This panel covers the left side of a cutting table's frame, where cable chains run. Sizes are x outward from the frame's side face, y from its front end and z from the floor.

- It stands on a sill, top at z = 132, which reaches 80 mm inward from x = 0.
- Brackets offer M5 threads at x = 40, y = 430, 1880 and 3610, z = 210 and 425.
- An arm 6 mm thick tows the chain. It sweeps y = 195 to 3740 at z = 560 to 566, with cables on top. The panel must come off with arm and cables in place.
- A moving cover passes outside x = 33 above z = 542.
- A fixed strip begins at z = 582, with its outside at x = 1.5.
- End panels stand at y = 0 and y = 3825; they will be cut to this panel's profile.
- It must be earthed.
- 40 a year.

A cover 3.8 m long, held at only three places along its length, must be stiff and light enough to lift off. I fold it from 1.5 mm DC01 sheet, laser-cut and powder-coated.

Four folds with 10 mm inside radius make the profile. A 40 mm return rests on the sill. The face then slants out to the brackets at x = 40 and stiffens the up to 1.73 m between them. From z = 453 it slants back and is flat again at 527, below the moving cover. Carried straight up, its outside at 41.5 mm would hit that cover.

For the arm, the edge is cut down to z = 556 from y = 160 to 3775. That leaves 4 mm under the arm and 35 mm beyond each end of its sweep. The cut is open at the top, so the panel pulls out under the arm once the moving cover is off. The uncut ends stop 0.5 mm below the strip.

Six 5.5 mm holes take the screws. One has a bare ring round it for earthing.

The part in CadQuery (millimetres):

```python
"""Side panel left.

The result has y = 0 at the frame's middle, 1950 mm behind its front end, and outward is -x; z is from the floor.
"""

import math
import cadquery as cq

CLEAR = {3: 3.4, 4: 4.5, 5: 5.5, 6: 6.6, 8: 9}
SKIN = 1.5  # thickness of cladding, covers and cabinet
EDGE_BREAK = 0.3  # cut by hand on open edges of pieces that are too large to tumble

BASE_L = 3900
MID_Y = BASE_L / 2
SILL_TOP = 132
POST_YS = (430, 1880, 3610)
CLAD_L = 3825
PANEL_TOP = 611
BULGE = 40
BULGE_ZS = (180, 453, 527)
PANEL_R, SLOT_YS, SLOT_ZS = 10, (160, 3775), (556, 582)
RETURN = 40
SEAM = 0.5
PANEL_BRACKET_ZS = (210, 425)


def folded(line, thickness, radius):
    """The section of a sheet that lies to the left of a line, as corners (a, b, radius); radius is that inside the bends."""
    ways = [math.atan2(b[1] - a[1], b[0] - a[0]) for a, b in zip(line, line[1:])]
    near, far = [], []
    for (a, b), before, after in zip(line, ways[:1] + ways, ways + ways[-1:]):
        turn = math.remainder(after - before, math.tau)
        across = thickness / math.cos(turn / 2)
        angle = before + turn / 2 + math.pi / 2
        if abs(turn) < 1e-9:
            radii = (0, 0)
        elif turn > 0:
            radii = (radius + thickness, radius)
        else:
            radii = (radius, radius + thickness)
        near.append((a, b, radii[0]))
        far.append((a + across * math.cos(angle), b + across * math.sin(angle), radii[1]))
    return near + far[::-1]


def flank(x, top):
    """The line of the side cladding, from the sill upward."""
    return [(x, SILL_TOP), (x + BULGE, BULGE_ZS[0]), (x + BULGE, BULGE_ZS[1]), (x, BULGE_ZS[2]), (x, top)]


def make_side_panel_right(edge_break=EDGE_BREAK):
    """The slot is open at the top, so the panel comes off under the tow arm and its cables."""
    section = folded([(-RETURN, SILL_TOP), *flank(SKIN, SLOT_ZS[1] - SEAM)], SKIN, PANEL_R)
    panel = (
        cq.Workplane("XZ", origin=(0, CLAD_L - SEAM - MID_Y, 0))
        .polyline([(x, z) for x, z, _ in section])
        .close()
        .extrude(CLAD_L - 2 * SEAM)
    )
    for radius in (PANEL_R, PANEL_R + SKIN):
        bends = [(x, z) for x, z, r in section if r == radius]
        panel = (
            panel.edges("|Y")
            .filter(lambda e: any(math.hypot(e.Center().x - x, e.Center().z - z) < 0.01 for x, z in bends))
            .fillet(radius)
        )

    slot = (
        cq.Workplane("YZ")
        .center(sum(SLOT_YS) / 2 - MID_Y, (SLOT_ZS[0] + PANEL_TOP) / 2)
        .rect(SLOT_YS[1] - SLOT_YS[0], PANEL_TOP - SLOT_ZS[0])
        .extrude(SKIN)
        .edges("|X")
        .fillet(3)
    )
    panel = panel.cut(slot)

    if edge_break:
        # both ends, the lip of the return, and the top with its slot
        panel = (
            panel.edges()
            .filter(lambda e: abs(e.Length() - SKIN) > 1e-6)
            .filter(lambda e: abs(e.Center().y) > 1800 or e.Center().x < 1 - RETURN or e.Center().z > 550)
            .chamfer(edge_break)
        )

    holes = (
        cq.Workplane("YZ", origin=(BULGE, 0, 0))
        .pushPoints([(y - MID_Y, z) for y in POST_YS for z in PANEL_BRACKET_ZS])
        .circle(CLEAR[5] / 2)
        .extrude(SKIN)
    )
    return panel.cut(holes)


result = make_side_panel_right().mirror("YZ")
```
